Two catches hold the pool robot's canopy shut. The user just pulls the canopy up and pushes it down again, several times a week, with wet hands and no button to find. Each catch should let go somewhere between 8 and 20 N of lift.

Datum: the centre of its seat on the deck, z up, y toward the canopy's tab. The seat is an 8 mm post with a 2.8 mm pilot hole, 9.5 mm deep, for a 3.5 x 9.5 screw. A 2.4 mm peg stands 1.5 mm high at y = -6.5. The canopy is hinged at y = 225.5, z = -28, so the tab swings: at the window it moves 0.2 mm away from the catch for each millimetre that it lifts, and back as it closes. It is 1.8 mm thick; with the canopy shut, its near face is at y = 7.1, its lower edge at z = 12, and it has a window 6 mm wide from z = 16 to z = 20. Pool water, chlorine and some grit get in. We need 40,000 a year.

Pull to open and push to close calls for a spring with a barb ramped both ways. Acetal springs well, slides on the tab and doesn't rust, so foot, leaf and barb are one moulding.

The leaf is 2.2 mm thick (2.1 mm at its edges, for draft), 9 mm wide and bends over about 15.7 mm. The barb enters the window by 1.3 mm, but the tab swings 0.22 mm away while it climbs the lower flank, so the barb must give way by 1.08 mm: 3EI/L3 x 1.08 = about 17 N sideways, at a strain of 1.5 x 2.2 x 1.08 / 15.7² = 1.4%, which acetal takes repeatedly.

The lower flank rises 1.9 mm over 2.4 mm, which is 38.4°, but the bent leaf tips the barb back by about 6° and steepens the flank to 44.4°. So the tab pushes the barb up with 1 / tan 44.4° = 1.02 times the sideways force before friction, or 1.53 times with a friction of 0.2. This push acts 3 mm in front of the leaf's middle and helps to bend it, so the sideways force falls to 17 / (1 + 1.5 x 1.02 x 3 / 15.7) = 13.2 N, or 11.8 N with friction. The tab's swing takes 0.2 times the sideways force off the lift, so the tab lets go at 13.2 x 0.82 = 10.8 N before friction, or 11.8 x 1.33 = 15.7 N with it. On a rigid foot, both would lie within the 8 to 20 N.

But the foot is only 1.6 mm thick and bends too, over the 1 mm from the screw's head to the leaf. Each newton sideways, with the push upward that goes with it, loads the foot with 16.5 + 1.02 x 4.6 = 21.2 N mm. With the foot's EI of 7,600 N mm², that moves the barb by 21.2 x 16.5 x 1 / 7,600 = 0.046 mm, on top of the leaf's 1.08 / 13.2 = 0.082 mm. So the forces fall by a factor of 0.128 / 0.082 = 1.56, and the tab lets go at 6.9 to 10.1 N: the catch can still miss the 8 N by 1.1 N. Before it is made, the foot must become 2.2 mm thick too, with both holes cut right through it. The tab then lets go at about 10 to 14 N, at a strain in the leaf below 1.6%.

A thinner leaf is too weak even on a rigid foot: one of 1.6 mm lets go at 4.2 to 6.1 N and misses the 8 N by 1.9 to 3.8 N, and one of 1.9 mm, at 7.0 to 10.2 N, can still miss it by 1 N. The fillet on the screw's side is only 0.7 mm, to clear the screw's head by 0.3 mm. The upper flank is steeper, and closing takes less.

One screw holds the foot. A 2.7 mm hole over the peg stops it turning, so the barb stays facing its window. The barb is 4.8 mm wide in the 6 mm window.

The part in build123d (millimetres):

```python
"""Latch. A leaf on a foot; its barb, ramped both ways, springs into the window of the lid's tab."""

import math
from build123d import *

LATCH_PEG = -6.5
CLEAR_D = 4
Z = Vector(0, 0, 1)
FLANK = Plane.YZ


def join(*solids):
    add(list(solids), clean=False)


def cut(*solids):
    add(list(solids), mode=Mode.SUBTRACT, clean=False)


def paired(*solids):
    """Each solid and its mirror image on the left side."""
    return [*solids, *(s.mirror(Plane.YZ) for s in solids)]


def slope(degrees):
    return math.tan(math.radians(degrees))


def corners(points):
    """Each corner (u, v, radius) with the directions into it and out of it."""
    p = [Vector(q[0], q[1]) for q in points]
    return [(p[k], q[2] if len(q) > 2 else 0, (p[k] - p[k - 1]).normalized(), (p[(k + 1) % len(p)] - p[k]).normalized()) for k, q in enumerate(points)]


def inset(points, by):
    """The same outline, smaller by so much all round."""
    hand = math.copysign(1, sum(a[0] * b[1] - a[1] * b[0] for a, b in zip(points, [*points[1:], points[0]])))
    moved = [(p + Z.cross(a + b) * (hand * by / (1 + a.dot(b))), r and max(r - hand * by * math.copysign(1, a.cross(b).Z), 0.3)) for p, r, a, b in corners(points)]
    return [(p.X, p.Y, r) for p, r in moved]


def outline(points):
    """A closed wire through corners, rounded where a radius is given."""
    ends, edges = [], []
    for p, r, a, b in corners(points):
        half = math.acos(max(-1, min(1, a.dot(b)))) / 2
        ends.append((p - a * r * math.tan(half), p + (b - a).normalized() * r * (1 / math.cos(half) - 1) if r else None, p + b * r * math.tan(half)))
    for (start, middle, end), following in zip(ends, [*ends[1:], ends[0]]):
        edges += [Edge.make_three_point_arc(start, middle, end)] if middle else []
        edges.append(Edge.make_line(end, following[0]))
    return Wire(edges)


def prism(points, plane, root, tip, draft=0):
    """An outline drawn from root to tip along the plane's normal; it narrows toward the tip by its draft."""
    base = plane.offset(root) * outline(points)
    if not draft:
        return Solid.extrude(Face(base), plane.z_dir * (tip - root))
    return Solid.make_loft([base, plane.offset(tip) * outline(inset(points, abs(tip - root) * slope(draft)))], ruled=True)


def post(at, way, d, length, draft=0):
    """A round post or hole of diameter d at its foot; a negative draft widens it."""
    plane = Plane(at, z_dir=way)
    return Solid.make_cone(d / 2, d / 2 - length * slope(draft), length, plane) if draft else Solid.make_cylinder(d / 2, length, plane)


def latch_holes(reach):
    return [post((0, y, 1.6), -Z, d, 1.6 + reach) for y, d in ((0, CLEAR_D), (LATCH_PEG, 2.7))]


with BuildPart() as latch:
    join(*paired(prism([(-9.5, 0), (6.5, 0, 1), (6.5, 21), (4.3, 21), (4.3, 1.6, 0.7), (-9.5, 1.6)], FLANK, 0, 4.5, 0.6)))      # the small fillet clears the screw's head
    join(prism([(6, 15.2), (8.4, 17.1), (8.4, 17.6), (6, 20.9)], FLANK, -2.4, 2.4))
    cut(*latch_holes(1))

result = latch.part
```
